- Closes the right side of a machine's base shell. The shell rests on posts, so this wall carries no machine load.
- Datum, mm: x from the middle, y from the rear wall, z from the bench.
- It is joined to the end of a 3 mm aluminium wrap, whose outside runs through (y,z) 0,20 – 0,251 – 27,303 – 544,303 – 682,104 – 664,20. Its bends have an outside radius of 6 mm, the one at 544,303 of 12 mm. That end stands upright at x 263.5; above the line from 0,251 to 682,104 it leans inward by 9.8°.
- Nothing may pass x 266.5.
- Inside, a floor pan reaches x 261.5.
- A flush service hatch covers y 40.5–539.5, z 54.5–265.5, across that line. Its screws need six lugs behind this wall, each lapping it by 14.
- The seam to the wrap must be tight and look rounded.
- Splashes of oil and slurry; room temperature.
- 30 a year.

The wrap's end fixes this wall's outline and its bend, so a single creased sheet fits. I use 3 mm 5052, the same thickness as the wrap, which folds and welds well and exactly fills the room from x 263.5 to 266.5. It also passes the floor pan by 2 mm.

The fold follows the line from the shoulder to the nose, 9.8° with a 15 mm outside radius. The wall covers the wrap's cut end, so the weld lies on the outer corner. There it is dressed to a radius of 2.8 mm, just less than the sheet's thickness. Powder coating follows on the whole shell.

The hatch opening is 500 × 212 mm, which leaves a gap of 0.5 mm all round. Its corners have a radius of 8 mm. Below it remain 34 mm of sheet and above it 37 mm, enough for the lugs' 14 mm laps.

The opening is cut square to the middle between the two faces, so a creased hatch can be drawn straight out.

CAD program (build123d, mm):

```python
"""Right base side."""

import math
from functools import cache
from build123d import *

UP = (0, 0, 1)
RIGHT = (1, 0, 0)
CUT = Mode.SUBTRACT
WIDTH, WALL, BEND = 533, 3, 6  # BEND: outside radius
SKIRT_Z, SHOULDER_Z, DECK_Z = 20, 251, 303
SHOULDER_Y, BROW_Y, BROW_R = 27, 544, 12
NOSE_Y, NOSE_Z, CHIN_Y = 682, 104, 664
CREASE_ANGLE, CREASE_R, SEAM_R = 9.8, 15, 2.8
HATCH_Y0 = 40
HATCH_Y1 = 540
HATCH_Z0 = 54
HATCH_Z1 = 266


def outline(corners, plane=Plane.XY):
    """A sketch through corners (u, v) or (u, v, radius)."""
    with BuildSketch(mode=Mode.PRIVATE) as sketch:
        with BuildLine():
            Polyline(*[c[:2] for c in corners], close=True)
        make_face()
        for u, v, radius in (c for c in corners if len(c) == 3 and c[2]):
            fillet(sketch.vertices().sort_by_distance((u, v, 0))[0], radius)
    return plane * sketch.sketch


def oblong(u0, u1, v0, v1, radius=0):
    return [(u0, v0, radius), (u1, v0, radius), (u1, v1, radius), (u0, v1, radius)]


def along_x(corners, x0, x1, mode=Mode.ADD):
    """Extrudes an outline drawn in y and z."""
    extrude(outline(corners, Plane.YZ.offset(x0)), x1 - x0, dir=RIGHT, mode=mode)


def mirrored(piece):
    with BuildPart() as part:
        add(piece)
        mirror(about=Plane.YZ, mode=Mode.REPLACE)
    return part.part


def way_of(at, local=UP):
    return [round(v, 6) for v in (at * Pos(*local)).position - at.position]


def inset(corners, t):
    """The open line of corners moved by t to its right, its radii made smaller to suit; the ends stay square."""
    points = [Vector(*c[:2]) for c in corners]
    normals = [(b - a).normalized().cross(Vector(UP)) for a, b in zip(points, points[1:])]
    moved = [p + (m + n) * (t / (1 + m.dot(n))) for p, m, n in zip(points, normals[:1] + normals, normals + normals[-1:])]
    return [(p.X, p.Y, c[2] - t if len(c) == 3 else 0) for p, c in zip(moved, corners)]


BASE_PROFILE = [(0, SKIRT_Z), (0, SHOULDER_Z, BEND), (SHOULDER_Y, DECK_Z, BEND), (BROW_Y, DECK_Z, BROW_R), (NOSE_Y, NOSE_Z, BEND), (CHIN_Y, SKIRT_Z)]
CREASE = Plane((0, 0, SHOULDER_Z), RIGHT, (0, -NOSE_Y, SHOULDER_Z - NOSE_Z))  # square to the line on which the sides fold
SIDE_SECTION = [(-WIDTH / 2, -300), (-WIDTH / 2, 0, CREASE_R), (-WIDTH / 2 + 250 * math.tan(math.radians(CREASE_ANGLE)), 250)]


@cache
def make_left_base_side():
    with BuildPart() as side:
        along_x(BASE_PROFILE, -WIDTH / 2, 0)
        extrude(outline(SIDE_SECTION + [(0, 250), (0, -300)], CREASE), 2 * NOSE_Y, both=True, mode=Mode.INTERSECT)
        skin = [f for f in side.faces() if f.normal_at().X < -0.9]
        edges = [e for f in skin for e in f.edges()]
        fillet([e for e in edges if edges.count(e) == 1 and e.center().Z > SKIRT_Z + 1], SEAM_R)  # the corner weld, dressed round
        extrude(outline(inset(SIDE_SECTION, WALL) + [(1, 250), (1, -300)], CREASE), 2 * NOSE_Y, both=True, mode=CUT)
    return side.part


HATCH_WAY = way_of(Rot(0, -CREASE_ANGLE / 2, 0), RIGHT)  # the hatch comes out midway between its two faces


def lean(y, z):
    """How far the side stands in from the full width."""
    return max(CREASE.to_local_coords(Vector(0, y, z)).Y, 0) * math.tan(math.radians(CREASE_ANGLE))


def hatch_opening(gap, mode):
    corners = oblong(HATCH_Y0 + gap, HATCH_Y1 - gap, HATCH_Z0 + gap, HATCH_Z1 - gap, 8 - gap)
    extrude(outline([(y, z + lean(y, z) * HATCH_WAY[2], r) for y, z, r in corners], Plane.YZ.offset(WIDTH / 2)), 40, dir=HATCH_WAY, both=True, mode=mode)


with BuildPart() as side:
    add(mirrored(make_left_base_side()))
    hatch_opening(0, CUT)

result = side.part
```
